Beside each roller brush on the robot, toward the chassis, a bar has to wet the panel over the brush's full length. Please design that bar; the nozzles are bought.

Lengths are from the bar's middle. It spans between two end plates whose inner faces are at ±598.5 mm, and is held there by an M6 screw at each end. The brush reaches from −541 to +579. While the bristles just touch the glass, the bar's underside is 96 mm above it and tilted by 20 degrees toward the brush. At work the head swings down by about 2 degrees, which leaves 92 mm and 18 degrees.

A 9 mm screw boss of the hood runs along the whole bar, its axis 18.4 mm above the underside and 6.6 mm from the bar's middle toward the chassis. From −558 to −550 the bar passes a cut-out in the motor plate, with a gap of 0.4 mm for sealant.

The nozzles have R1/8 taper threads, stand 10.5 mm out of the bar and spray a flat 120 degree fan. Water arrives at +20 through a G1/8 elbow on the underside, at up to 6 bar. It hangs in the open, in spray and dirt. 600 a year.

The number of nozzles comes first. At work a nozzle's tip is 86 mm from the glass along its axis, so a 120 degree fan covers about 297 mm. Four of them, 280 apart at −405, −125, 155 and 435, overlap and reach from −553 to +583, past both ends of the brush, though by only 4 mm at +579.

The bar is a 14 × 14 extrusion in 6063 with the water channel already in it, sawn to 1,197 mm and anodised. Its upper edge toward the chassis is cut away, and clears the hood's boss by over 1 mm. Drilling a 5 mm hole that long would be slow. The channel's axis lies 9 mm above the underside, so the 6.2 mm deep G1/8 threads stay clear of it and only their drilled ends open into it. Five such ports, inlet included, are all on one face and tapped in one setting.

Each end is tapped M6, 22 deep. That takes a sealing plug first and the end plate's screw after it, so the screw needn't hold water.

The part in build123d (millimetres):

```python
"""Spray bar, drawn level about the middle of its underside; the brush lies toward +Y."""

import math
from build123d import *

WIDTH = 1205
PITCH = {2.5: 0.45, 3: 0.5, 4: 0.7, 5: 0.8, 6: 1.0, 8: 1.25}
G18 = (9.73, 0.907)
PLATE = 4
HOOD_X = WIDTH / 2 - PLATE
BAR_SIZE = 14
BAR_BORE = (2, 9)
NOZZLE_XS = (-405, -125, 155, 435)
INLET_X = 20
XP = (1, 0, 0)
YP = (0, 1, 0)
ZP = (0, 0, 1)
ZN = (0, 0, -1)


def at(x, y, z, axis=ZP, across=None):
    """A place whose z points along axis; a screw there has its head on that side."""
    return Location(Plane((x, y, z), x_dir=across or (YP if abs(axis[0]) == 1 else XP), z_dir=axis))


def corners(points, closed=True):
    """The lines and arcs through points (x, y) or (x, y, radius)."""
    spots, stops = [Vector(p[0], p[1]) for p in points], []
    for k, (p, here) in enumerate(zip(points, spots)):
        if len(p) < 3 or not p[2]:
            stops.append([here])
            continue
        a, b = (spots[k - 1] - here).normalized(), (spots[(k + 1) % len(spots)] - here).normalized()
        half = math.radians(a.get_angle(b)) / 2
        stops.append([here + a * (p[2] / math.tan(half)), here + (a + b).normalized() * (p[2] / math.sin(half) - p[2]), here + b * (p[2] / math.tan(half))])
    edges = []
    for k, stop in enumerate(stops):
        if len(stop) == 3:
            edges.append(Edge.make_three_point_arc(*stop))
        after = stops[(k + 1) % len(stops)][0]
        if (closed or k + 1 < len(stops)) and (after - stop[-1]).length > 1e-6:
            edges.append(Edge.make_line(stop[-1], after))
    return Wire(edges)


def outline(points):
    """A face inside these corners, looking up."""
    area = sum(a[0] * b[1] - b[0] * a[1] for a, b in zip(points, [*points[1:], points[0]]))
    return Face(corners(list(points) if area > 0 else list(points)[::-1]))


def take(tool, places):
    add([p * tool for p in places], mode=Mode.SUBTRACT)


def drill(places, d, depth, point=False):
    """Holes from each place into the work; a blind one ends in the drill's point."""
    take(Solid.revolve(Plane.XZ * outline([(0, 0), (d / 2, 0), (d / 2, -depth), (0, -depth - 0.3 * d * point)]), 360, Axis.Z), places)


def tap(places, d, depth, pitch=None, extra=3):
    """Blind threads, drilled some pitches deeper."""
    pitch = pitch or PITCH[d]
    drill(places, round(d - pitch, 1), depth + extra * pitch, point=True)
    drill(places, d, depth)


def across(face, x0, x1, mode=Mode.ADD):
    """Extrudes a section in (y, z) from x0 to x1."""
    extrude(Plane.YZ.offset(x0) * face, x1 - x0, dir=XP, mode=mode)


def bar_section():
    y0, z0, y1, z1 = -BAR_SIZE / 2, 0, BAR_SIZE / 2, BAR_SIZE
    with BuildSketch() as sketch:
        add(outline([(y0, z0, 0.5), (y1, z0, 0.5), (y1, z1, 4), (y0 + 4, z1, 2), (y0, z1 - 5, 2)]))
        with Locations(BAR_BORE):
            Circle(2.5, mode=Mode.SUBTRACT)
    return sketch.face()


def bar_ports(xs):
    return [at(x, 0, 0, ZN) for x in xs]


with BuildPart() as bar:
    across(bar_section(), -HOOD_X, HOOD_X)
    drill([at(s * HOOD_X, *BAR_BORE, (s, 0, 0)) for s in (-1, 1)], 6, 22)
    tap(bar_ports((*NOZZLE_XS, INLET_X)), G18[0], 6.2, G18[1], extra=2)

result = bar.part
```
